- Fixed core of a self-closing coolant socket: it plugs the bore of a sliding sleeve when shut and holds the server plug's poppet back when mated.
- Datum: z = 0 at the socket's shoulder, +z toward the server.
- Sleeve: bore 7.3 mm from z = 27 to 21, widening to 8.4 behind; its tail, 10 mm outside, ends at z = -5.5. It slides back 10.4 mm in use and must be stopped at 12.
- The front must lie flush with the sleeve at z = 27.
- A spring, 12.5 mm outside and 10.3 inside, needs a seat at z = -17.5.
- Housing: M14 x 1 thread from z = -22.5 to -16; rear end 16.7 mm across.
- Passes 1.5 l/min of water-glycol, forward in half of the sockets and rearward in the rest, at up to 60 °C and 10 bar; up to 150 N on the front.
- 80 per set, 40,000 a year.

The stem must seal in front, let coolant by in the middle and anchor everything behind, so it is one turned piece of stainless 304 in three sections.

- **Head:** 7.15 mm, with a 4.8 mm groove for a 4.5 x 1.5 O-ring, squeezed 17% in the sleeve's bore.
- **Shank:** 3.2 mm, which leaves a wide ring of flow inside the sleeve. At 150 N it carries 19 MPa.
- **Base:** threaded M14 x 1, with a 15.6 mm rim that sets its depth against the housing. Its front face at z = -17.5 seats the spring and stops the sleeve's tail at exactly 12 mm.

Four 3.5 mm holes through the base give 38 mm², so 1.5 l/min passes at 0.65 m/s. They are drilled in a jig after turning. A relief behind the thread lets the rim seat fully.

The model, in CadQuery:

```python
"""Valve stem."""

import cadquery as cq

SOCKET_L = 46
STROKE = 10.4
VALVE_Z = SOCKET_L - 29.4 + STROKE  # flat face of sleeve and stem
STEM_THREAD = 14
STEM_BASE_Z = -17.5
SOCKET_END = -22.5
GLAND_W = 2  # groove for a 1.5 cord
HEAD_D, HEAD_L, SHANK_D, HEAD_GLAND_D, HEAD_GLAND_Z = 7.15, 5, 3.2, 4.8, VALVE_Z - 2.5
STEM_RIM, STEM_END, STEM_PORTS, STEM_PORT_D, STEM_PORT_R = 15.6, SOCKET_END - 1.5, 4, 3.5, 3.6
STEM_HEAD = [(HEAD_D - 0.4, VALVE_Z), (HEAD_D, VALVE_Z - 0.2), (HEAD_D, VALVE_Z - HEAD_L), (SHANK_D, VALVE_Z - HEAD_L - 2)]
STEM_BASE = [(SHANK_D, STEM_BASE_Z), (STEM_THREAD - 1.2, STEM_BASE_Z), (STEM_THREAD, STEM_BASE_Z - 0.6), (STEM_THREAD, SOCKET_END),
             (STEM_RIM, SOCKET_END), (STEM_RIM, STEM_END)]
STEM_RELIEF = (STEM_THREAD - 1.4, SOCKET_END, SOCKET_END + 1.5)


def turned(profile):
    """Revolves a list of (diameter, z) about the z axis."""
    points = [(0, profile[0][1]), *[(d / 2, z) for d, z in profile], (0, profile[-1][1])]
    return cq.Workplane("XZ").polyline(points).close().revolve(360, (0, 0, 0), (0, 1, 0))


def ring(inner, outer, z0, z1):
    return cq.Workplane("XY", origin=(0, 0, z0)).circle(outer / 2).circle(inner / 2).extrude(z1 - z0)


def groove(d, z0, z1):
    return ring(d, d + 10, z0, z1)


ports = (
    cq.Workplane("XY", origin=(0, 0, STEM_END))
    .polarArray(STEM_PORT_R, 0, 360, STEM_PORTS)
    .circle(STEM_PORT_D / 2)
    .extrude(STEM_BASE_Z - STEM_END)
)

stem = (
    turned(STEM_HEAD + STEM_BASE)
    .cut(groove(HEAD_GLAND_D, HEAD_GLAND_Z - GLAND_W / 2, HEAD_GLAND_Z + GLAND_W / 2))
    .cut(groove(*STEM_RELIEF))
    .cut(ports)
)

result = stem
```
